A robotic mower's blade motor stands on the deck in the wet. The bell covers it, keeps out hose jets and carries off its heat, about 15 W.

Datum: the deck's flat top, on the motor's axis.
- Motor: 60 mm across, 56 mm high. A soft heat pad lies on its end, 34 mm inside and 53 mm outside, 1.5 mm thick, to be squeezed to 1.1 mm.
- Deck: three holes for 4.2 mm tapping screws at 44 mm radius, 120° apart. Nothing else seals the joint.
- Cable: leaves upward on the axis through a grommet for a 20 mm hole in a 2.5 mm panel; the grommet and a cable tie need 10 mm under the panel's top.
- Above its foot the bell passes a window that leaves 42 mm round the axis.
- 20,000 a year.

The heat rules out plastic, and at this number die casting gives fins, flange and seal groove in one shot. A380 fills 2.5 mm walls well.

The can is 70 mm across at its foot. Its shoulder lies 57.1 mm up inside, which squeezes the pad to 1.1 mm and takes heat from the motor's end. Eighteen upright fins reach 40.5 mm from the axis, inside the window. Together with the can they give about 0.03 m². At 10 W/m²K, 15 W then means 15 / (10 × 0.03) = 50 K above the air. That needs a test in summer.

An O-ring, 71 × 2 mm, lies in a groove in the flange's face and is squeezed by 22%. It runs inside the three screws, so their holes cannot leak into the motor. Three lobes on the 82 mm flange carry them.

On top a small dome, reaching 69 mm above the deck, holds the grommet and leaves room for the tie. Walls and fins taper, so the casting leaves the die straight.

CAD program (build123d, mm):

```python
"""Motor bell. Seals the blade motor and is its heat sink."""

import math
from build123d import *

WALL = 3.0
GLAND = 0.775  # depth of an O-ring's groove, as a share of its cord
GLAND_DRAFT = 3
CLEAR = 4.6
COVER_WALL = 2.5
BLADE_GROMMET_HOLE = 20
PLATFORM_Z = 31
BELL_SCREW_R = 44
BELL_TOP, BELL_FLANGE = 100, 82
BELL_FINS = 18
HEAT_PAD = (34, 53, 1.5, 1.1)  # between the motor's end and the bell: bore, outside, free and fitted thickness
BLADE_MOTOR_D = 60
BLADE_MOTOR_L = 56


def whole(half):
    """A closed outline from its half on the +y side, which is mirrored across the x axis."""
    return [*half, *((p[0], -p[1], *p[2:]) for p in reversed(half) if p[1])]


def oblong(x0, x1, y0, y1, r):
    return [(x0, y0, r), (x0, y1, r), (x1, y1, r), (x1, y0, r)]


def contour(corners, z=0.0, grow=0.0):
    """A closed wire through corners (x, y, radius) at height z, grown outward."""
    spots = [Vector(c[0], c[1], z) for c in corners]
    hand = math.copysign(1, sum(a.cross(b).Z for a, b in zip(spots, spots[1:] + spots[:1])))
    arcs = []
    for k, spot in enumerate(spots):
        come, go = (spot - spots[k - 1]).normalized(), (spots[(k + 1) % len(spots)] - spot).normalized()
        turn = math.atan2(come.cross(go).Z, come.dot(go))
        if abs(turn) < 1e-9:
            continue
        inward = (go - come).normalized()
        convex = math.copysign(1, turn * hand)
        tip = spot - inward * (convex * grow / math.cos(turn / 2))
        if len(corners[k]) < 3 or not corners[k][2]:
            arcs.append((tip,))
            continue
        r = max(corners[k][2] + convex * grow, 0.3)
        leg = r * abs(math.tan(turn / 2))
        arcs.append((tip - come * leg, tip + inward * (r / math.cos(turn / 2) - r), tip + go * leg))
    edges = []
    for before, arc in zip(arcs[-1:] + arcs, arcs):
        edges.append(Edge.make_line(before[-1], arc[0]))
        if len(arc) > 1:
            edges.append(Edge.make_three_point_arc(*arc))
    return Wire(edges)


def stack(corners, *levels):
    """An outline carried through levels (z, grow): drafted walls and chamfers."""
    return Solid.make_loft([contour(corners, z, grow) for z, grow in levels], ruled=True)


def drafted(corners, z0, z1, grow=0.0, draft=1.0):
    """An outline extruded from z0 to z1, where it is smaller by the draft."""
    return stack(corners, (z0, grow), (z1, grow - abs(z1 - z0) * math.tan(math.radians(draft))))


def turned(profile, at=(0, 0, 0), axis=(0, 0, 1)):
    """A profile of corners (diameter, height, radius) revolved about the axis."""
    face = Face(Plane.XZ * contour([(d / 2, *rest) for d, *rest in profile]))
    return Plane(origin=at, z_dir=axis).location * Solid.revolve(face, 360, Axis.Z)


def peg(at, d, length, draft=0.5, axis=(0, 0, 1)):
    """A boss or a core pin: d across at its start, and smaller by the draft at its end."""
    return turned([(0, 0), (d, 0), (d - 2 * abs(length) * math.tan(math.radians(draft)), length), (0, length)], at, axis)


def around(r, count, first=0.0):
    """Places spaced evenly on a circle."""
    return [(r * math.cos(a), r * math.sin(a)) for a in (math.radians(first + 360 * k / count) for k in range(count))]


def o_ring_groove(inner, cord=2):
    """In a face at z = 0, with drafted flanks; it squeezes the ring by 22%."""
    small, large, depth = inner - 0.2 * cord, inner + 2.5 * cord, GLAND * cord
    flare = 2 * depth * math.tan(math.radians(GLAND_DRAFT))
    return turned([(small - flare, 0), (large + flare, 0), (large, depth), (small, depth)])


def bell_body(wall):
    """The can round the motor, whose shoulder lies on the heat pad, and the dome for the grommet; with a wall, the room in them."""
    shoulder, top = BLADE_MOTOR_L + HEAT_PAD[3] + COVER_WALL - wall, BELL_TOP - PLATFORM_Z - wall
    d, dome = BLADE_MOTOR_D + 10 - 2 * wall, HEAT_PAD[0] + 3 - 2 * wall
    return turned([(0, -bool(wall)), (d, -bool(wall)), (d - 2.8, shoulder, 4.5 - wall), (dome, shoulder, 1.5 + wall / 2), (dome - 1.2, top, 3.7 - wall), (0, top)])


def bell_groove():
    return o_ring_groove(71)


def bell_holes():
    return [peg((x, y, WALL + 1), CLEAR + 0.4, -WALL - 1, 3) for x, y in around(BELL_SCREW_R, 3, 60)]


root, tip = BLADE_MOTOR_D / 2 + 2, BELL_FLANGE / 2 - 0.5
with BuildPart() as bell:
    add(bell_body(0))
    add(peg((0, 0, 0), BELL_FLANGE, WALL, 3))
    add(drafted(oblong(36, BELL_FLANGE / 2, -11, 11, 1.5), 0, WALL))  # land for the gate
    with PolarLocations(0, 3, start_angle=60):
        add(drafted(whole([(36, 9, 0), (BELL_SCREW_R + 5.5, 5.5, 4.5)]), 0, WALL, draft=3))
    with PolarLocations(0, BELL_FINS, start_angle=180 / BELL_FINS):
        add(drafted(oblong(root, tip, -1.4, 1.4, 1.2), WALL - 1, BLADE_MOTOR_L - 1.5, draft=0.7))
    add(bell_body(COVER_WALL), mode=Mode.SUBTRACT)
    add([bell_groove(), *bell_holes()], mode=Mode.SUBTRACT)
    add(peg((0, 0, BELL_TOP - PLATFORM_Z - COVER_WALL), BLADE_GROMMET_HOLE + 0.2, COVER_WALL, 2), mode=Mode.SUBTRACT)

result = bell.part
```
